The rubber hub of a suction cup needs a stiffener that spreads the pull from its central steel bush. Take the lower face of the bush's collar as datum; the stiffener rests against it.

Below the collar, the bush has a spigot with six flats, 13.8 mm across flats and 15.3 mm across its rounded corners. It runs down 2.9 mm. The last 1.4 mm must stay free, because its corners are upset there to hold the stiffener.

The rubber hub reaches 4.25 mm above the datum and 5.75 mm below it, and is 40.2 mm across at this level. Leave at least 3 mm of rubber on every side. The rubber is moulded on afterwards and must never come loose.

It pulls down with 140 N. When a fitting is unscrewed, 10 N m passes between hub and bush. We build 4,000 cups a year, with one stiffener in each.

The spigot leaves 1.5 mm for thickness, so this is a flat disc of 1.5 mm DC01 sheet. Even with all 140 N at its rim, it bends at about 63 MPa, averaged round the eye, well below yield.

At 32 mm across it leaves 4.1 mm of rubber at the rim. Its two faces then carry 10 N m at about 0.9 MPa of shear in the bond.

The eye is 14 mm across flats within a 15.5 mm circle. That gives 0.1 mm of play per side on the bush, and the flats take the torque.

Six 3 mm holes on a 24 mm circle let the rubber join through the disc. They leave 2.5 mm of steel to the rim.

A laser cuts the outline and all holes in one setting, which spares a die at 4,000 a year. Tumbling rounds the edges so that they don't start tears. Phosphate and a bonding agent hold the rubber.

The model, in build123d:

```python
"""Support plate. Steel disc that stiffens the hub; it is staked on the bush and vulcanised in.

z = 0 is the middle of the disc's thickness, 0.75 mm below the collar's lower face; z points up.
"""

from build123d import *

DISC_D = 32
DISC_T = 1.5
EYE_D = 15.5
EYE_AF = 14  # six flats key it to the bush
KEY_HOLES = 6  # the rubber flows through them
KEY_HOLE_D = 3
KEY_CIRCLE_D = 24


def plate_eye():
    """The support plate's middle hole: a circle with six flats."""
    with BuildSketch() as eye:
        Circle(EYE_D / 2)
        RegularPolygon(EYE_AF / 2, 6, major_radius=False, mode=Mode.INTERSECT)
    return eye.sketch


eye = plate_eye()
with BuildPart() as plate:
    with BuildSketch():
        Circle(DISC_D / 2)
        add(eye, mode=Mode.SUBTRACT)
        with PolarLocations(KEY_CIRCLE_D / 2, KEY_HOLES):
            Circle(KEY_HOLE_D / 2, mode=Mode.SUBTRACT)
    extrude(amount=DISC_T / 2, both=True)

result = plate.part
```
